The fixed upper skin of a round floor robot, 50,000 a year, carries boards and ballast. Datum: body centre on the floor, x left, y rearwards, in mm. Eight screws from below, their heads at z 57, hold it on seats at z 59: (±150.5, −8), (±63, −108), (±146, 27), (148, 56) and (0, −22.5). Below hang ballast (radius 143, ±5° and ±29° from the nose, z 68.2), sensor board (radius 138.5, ±16° and ±41°, z 51) and button board at (±28, −99), z 68.1. A 317 mm cover lies at z 75.5, with pegs at (±100, −90) and (20, 125), over a 44 mm button pad at y −88. The bumper ends at y 2 and moves back 4; slots in it ride on the bosses at (±150.5, −8). The bin, 267 wide, leaves rearwards, its lid at z 65.2 and its soft filler plug, at (95, 95), at z 65.7; its hooks, at x ±20, pull at y 156.3, above z 66, with 30 N. A block of spring contacts at x 56, y 40 to 45, its top at z 62.9, stands in an upright notch of the chassis and must be kept down. Exhaust leaves at the right, y 36 to 85, z 22 to 63, from a 224 mm² spout.

Eighteen screw points, a strike for the hooks and a visible skin in one piece suit moulded ABS. The deck is 2.8 mm thick, the side wall 2.5.

The side wall starts at y 13, so 7 mm remain when the bumper is pushed in. Bosses hang from the deck to each seat, and the tall ones are cored from above, where the cover hides the holes; only the one at (148, 56) shows partly in the gap at the cover's edge.

Ribs of 1.6 mm stiffen the deck: 3 mm deep over the boards, and down to z 66 over the bin, 0.8 clear of its lid and 0.3 of its filler plug when that is pushed home. One of these is the strike, braced by short ribs, and two tracks lead the hooks to it. One more rib, at (56, 43.2), reaches down to z 63 and keeps the contact block in its notch.

The grille has 80 open diamonds. Some 70 lie in front of the exhaust and give about 570 mm² at the inner face, two and a half times the spout. One slide draws the grille and another the slit at the rear; everything else draws upright.

The part in CadQuery (millimetres):

```python
"""Upper shell."""

from math import atan2, cos, degrees, hypot, radians, sin, sqrt, tan
import cadquery as cq

RIB = 1.6
DRAFT = 0.6
SCREW_PILOT = 2.3
SCREW_BOSS = 6.2
SMALL_PILOT = 1.75
SMALL_BOSS = 4.8
SIDES = (1, -1)
HEIGHT = 78
SKIN_R, SKIN_DRAFT, SHELL_WALL = 168, 1.0, 2.5
SKIRT_Z, SHOULDER_Z, RIM_Z = 13, 74, 77
RIM_INNER_R, RIM_TOP_R, SHELL_END_Y = 160.5, 163.5, 13
DECK_R, DECK_Z, DECK_TOP = 157.5, 72.7, 75.5
PAD_Y = -88
PAD_SIZE = 44
PAD_FLANGE = 1.2
KEY_LINE_Y = -93.5
KEY_ROOT_Y = -87
KEY_RELIEF = 0.8
PLATE_PEGS = [(100, -90), (-100, -90), (20, 125)]
GRILLE_FROM, GRILLE_TO, GRILLE_COLUMNS = 146, 168.4, 18
GRILLE_Z, GRILLE_ROWS, GRILLE_PITCH = 22, 11, 3.8
DIAMOND_REAR, DIAMOND_FRONT = (6.2, 3.8), (3.8, 2.6)
SLIT_HALF, SLIT_Z = 12, 72
BAY_HALF, BAY_TOP = 134, 66
TOWERS = [(150.5, -8), (-150.5, -8), (63, -108), (-63, -108), (146, 27), (-146, 27), (148, 56), (0, -22.5)]
TOWER_TOP = 59
WEIGHT_Z = 64.2
WEIGHT_THICK = 4
WEIGHT_SCREW_R = 143
WEIGHT_ANGLES = (241, 265, 275, 299)
BOARD_THICK = 1.6
KEY_BOARD_Y = -87
KEY_BOARD_Z = 66.5
KEY_HOLES = [(28, -12), (-28, -12)]
EYE_BOARD_Z = 51
EYE_HOLE_R, EYE_HOLE_ANGLES = 138.5, (229, 254, 286, 311)
BIN_FRONT_Y = 46
BIN_OVERTRAVEL = 1.5
CHIMNEY_HALF = 21
STRIKE_Y = 156.3
PUMP_AT = (56, 59)
PLUG_Z = 52


def polar(r, angle):
    return r * cos(radians(angle)), r * sin(radians(angle))


def lean(height, angle=DRAFT):
    return height * tan(radians(angle))


def skin(z):
    return SKIN_R - lean(z - SKIRT_Z, SKIN_DRAFT)


def inner(z):
    return skin(z) - SHELL_WALL


BAY_FRONT_Y = BIN_FRONT_Y - BIN_OVERTRAVEL
EYE_HOLES = [polar(EYE_HOLE_R, a) for a in EYE_HOLE_ANGLES]
WEIGHT_SCREWS = [polar(WEIGHT_SCREW_R, a) for a in WEIGHT_ANGLES]


def ribs(lines, start, end, draft=DRAFT):
    """Round-ended ribs along the lines, RIB thick at start; they narrow by the draft on the way to end."""
    inset = 2 * lean(abs(end - start), draft)
    solids = cq.Workplane("XY")
    for (x0, y0), (x1, y1) in lines:
        length = hypot(x1 - x0, y1 - y0) + RIB
        angle = degrees(atan2(y1 - y0, x1 - x0))
        solids.add(
            cq.Workplane("XY", origin=((x0 + x1) / 2, (y0 + y1) / 2, start))
            .slot2D(length, RIB, angle)
            .workplane(offset=end - start)
            .slot2D(length - inset, RIB - inset, angle)
            .loft(ruled=True)
        )
    return solids


def recess(x0, x1, y0, y1, depth, radius=1.0):
    """A cutter with rounded corners that goes down from the top of the deck."""
    return (
        cq.Workplane("XY", origin=(x0, y0, DECK_TOP - depth))
        .box(x1 - x0, y1 - y0, depth, centered=False)
        .edges("|Z")
        .fillet(radius)
    )


def turned(profile, at=(0, 0)):
    """The profile of (radius, z) points revolved about an upright axis."""
    return cq.Workplane("XZ", origin=(*at, 0)).polyline(profile).close().revolve(360, (0, 0, 0), (0, 1, 0))


def posts(body, tips, small=False):
    """Screw bosses from the deck to the tips (x, y, z), with a lead-in; tall ones are cored from the deck's top."""
    d, pilot, depth = (SMALL_BOSS, SMALL_PILOT, 6.5) if small else (SCREW_BOSS, SCREW_PILOT, 9.5)
    root = (DECK_Z + DECK_TOP) / 2
    bosses, cores = cq.Workplane("XY"), cq.Workplane("XY")
    for x, y, z in tips:
        bosses.add(turned([(0, z), (d / 2, z), (d / 2 + lean(root - z), root), (0, root)], (x, y)))
        if DECK_Z - z > depth + 3:
            r, end = d / 2 - 1.1, z + depth + 1.5
            cores.add(turned([(0, end), (r - lean(DECK_TOP - end), end), (r, DECK_TOP), (0, DECK_TOP)], (x, y)))
        floor = z + min(depth, DECK_TOP - z - 1)
        cores.add(turned([(0, floor), (pilot / 2, floor), (pilot / 2, z + 0.4), (pilot / 2 + 0.3, z), (0, z)], (x, y)))
    return body.union(bosses).cut(cores)


def facing(angle, r):
    """An upright plane at the radius r that looks towards the angle."""
    return cq.Plane(origin=(*polar(r, angle), 0), xDir=(*polar(1, angle + 90), 0), normal=(*polar(1, angle), 0))


def diamonds():
    """The exhaust grille, drawn along x. The two rearmost columns and the lowest row are blind."""
    cutters = cq.Workplane("XY")
    for column in range(GRILLE_COLUMNS):
        along = column / (GRILLE_COLUMNS - 1)
        shrink = max(0, (along - 0.3) / 0.7)
        w, h = [(a + (b - a) * shrink) / 2 for a, b in zip(DIAMOND_REAR, DIAMOND_FRONT)]
        for row in range(1 - column % 2, GRILLE_ROWS, 2):
            z = GRILLE_Z + row * GRILLE_PITCH
            mouth = facing(GRILLE_FROM + along * (GRILLE_TO - GRILLE_FROM), skin(z))
            depth = 1.3 if column < 2 or row == 0 else 1.6 * SHELL_WALL
            ends = []
            for x, size in ((depth, 1 - 0.02 * depth), (-1, 1.02)):
                corners = [(-w * size, z), (0, z - h * size), (w * size, z), (0, z + h * size)]
                points = [mouth.toWorldCoords(corner) + cq.Vector(x, 0, 0) for corner in corners]
                ends.append(cq.Wire.makePolygon(points, close=True))
            cutters.add(cq.Solid.makeLoft(ends, True))
    return cutters


rim = [(DECK_R - 2, DECK_Z), (RIM_INNER_R - 0.5, DECK_Z), (RIM_TOP_R - 1.5, DECK_TOP - 1.6), (inner(DECK_Z), DECK_Z), (inner(SKIRT_Z), SKIRT_Z),
       (SKIN_R, SKIRT_Z), (skin(SHOULDER_Z), SHOULDER_Z), (RIM_TOP_R, RIM_Z), (RIM_INNER_R, RIM_Z), (RIM_INNER_R - 0.3, DECK_TOP), (DECK_R - 2, DECK_TOP)]
nose = (
    cq.Workplane("YZ")
    .polyline([
        (-200, HEIGHT), (SHELL_END_Y, HEIGHT), (SHELL_END_Y, SHOULDER_Z),
        (SHELL_END_Y + lean(SHOULDER_Z - SKIRT_Z + 1), SKIRT_Z - 1), (-200, SKIRT_Z - 1),
    ])
    .close()
    .extrude(200, both=True)
)
bay_foot = BAY_HALF + 0.4
bay_head = bay_foot - lean(BAY_TOP - SKIRT_Z)
bay = (
    cq.Workplane("XZ", origin=(0, 200, 0))
    .polyline([(-bay_foot, SKIRT_Z), (bay_foot, SKIRT_Z), (bay_head, BAY_TOP), (-bay_head, BAY_TOP)])
    .close()
    .extrude(120)
)
deck = cq.Workplane("XY", origin=(0, 0, DECK_Z)).circle(DECK_R).extrude(DECK_TOP - DECK_Z)
shell = turned(rim).cut(nose).cut(bay).union(deck)

# Ribs over the bin, with the catch's strike and the tracks that lead its hooks there
bay_ribs = [((x, BIN_FRONT_Y + 4), (x, sqrt(159**2 - x * x))) for x in (-60, -30, 30, 60, 100)]
bay_ribs += [((-70, 80), (128, 80)), ((-105, 115), (105, 115)), ((-26, STRIKE_Y + RIB / 2), (26, STRIKE_Y + RIB / 2))]
bay_ribs += [((x, STRIKE_Y - 6), (x, STRIKE_Y + 0.5)) for x in (-24, -16, 16, 24)]
tracks = [((x, STRIKE_Y + 1), (x, sqrt(164.8**2 - x * x))) for x in (CHIMNEY_HALF - 1, 1 - CHIMNEY_HALF)]
shell = shell.union(ribs(bay_ribs, DECK_Z, BAY_TOP)).union(ribs(tracks, SHOULDER_Z, BAY_TOP))

# ahead of the bin; keeps the contact block down
drop = DECK_Z - (PLUG_Z + 11)
inset = lean(drop)
stop_root = cq.Sketch().rect(7.6, RIB).vertices().fillet(0.7)
stop_tip = cq.Sketch().rect(7.6 - 2 * inset, RIB - 2 * inset).vertices().fillet(0.7 - inset)
stop = (
    cq.Workplane("XY")
    .placeSketch(stop_root, stop_tip.moved(cq.Location(cq.Vector(0, 0, -drop))))
    .loft(ruled=True)
    .translate((PUMP_AT[0], BAY_FRONT_Y - 1.3, DECK_Z))
)
shell = shell.union(stop)

# Ribs under the deck, and the seat of the button pad
deck_ribs = [((side * x, -sqrt(148**2 - x * x)), (side * x, BIN_FRONT_Y - 8)) for side in SIDES for x in (44, 78)]
deck_ribs += [((-half, y), (half, y)) for half, y in ((88, 30), (88, 0), (88, -48), (90, -117))]
shell = shell.union(ribs(deck_ribs, DECK_Z, DECK_Z - 3, 1))
pad_rear = PAD_Y + PAD_SIZE / 2
pad_hole = PAD_SIZE / 2 - 2
shell = (
    shell
    .cut(recess(-PAD_SIZE / 2 - 3.2, PAD_SIZE / 2 + 3.2, KEY_ROOT_Y + 0.3, pad_rear + 3.2, PAD_FLANGE))
    .cut(recess(-3.5, 3.5, pad_rear + 1.4, pad_rear + 4.6, PAD_FLANGE))  # room for the pad's gate mark
    .cut(recess(-PAD_SIZE / 2 - 1, PAD_SIZE / 2 + 1, PAD_Y - PAD_SIZE / 2 - 1, KEY_LINE_Y, KEY_RELIEF))  # overtravel for the keys' tips
    .cut(recess(-pad_hole, pad_hole, PAD_Y - 1 - pad_hole, PAD_Y - 1 + pad_hole, DECK_TOP - DECK_Z, 4))
)

# Bosses for the chassis, the counterweight and two boards
shell = posts(shell, [(*at, TOWER_TOP) for at in TOWERS] + [(*at, WEIGHT_Z + WEIGHT_THICK) for at in WEIGHT_SCREWS])
shell = posts(shell, [(*at, EYE_BOARD_Z) for at in EYE_HOLES] + [(x, y + KEY_BOARD_Y, KEY_BOARD_Z + BOARD_THICK) for x, y in KEY_HOLES], small=True)
pegs = cq.Workplane("XY", origin=(0, 0, DECK_Z)).pushPoints(PLATE_PEGS).circle(3 / 2).extrude(DECK_TOP - DECK_Z)
slit_floor = skin(SLIT_Z) - 1.2
slit = (
    cq.Workplane(facing(90, slit_floor))
    .center(0, SLIT_Z)
    .slot2D(2 * SLIT_HALF + 1.0, 1.0)
    .extrude(SKIN_R - slit_floor)
)
shell = shell.cut(pegs).cut(slit).cut(diamonds())

result = shell
```
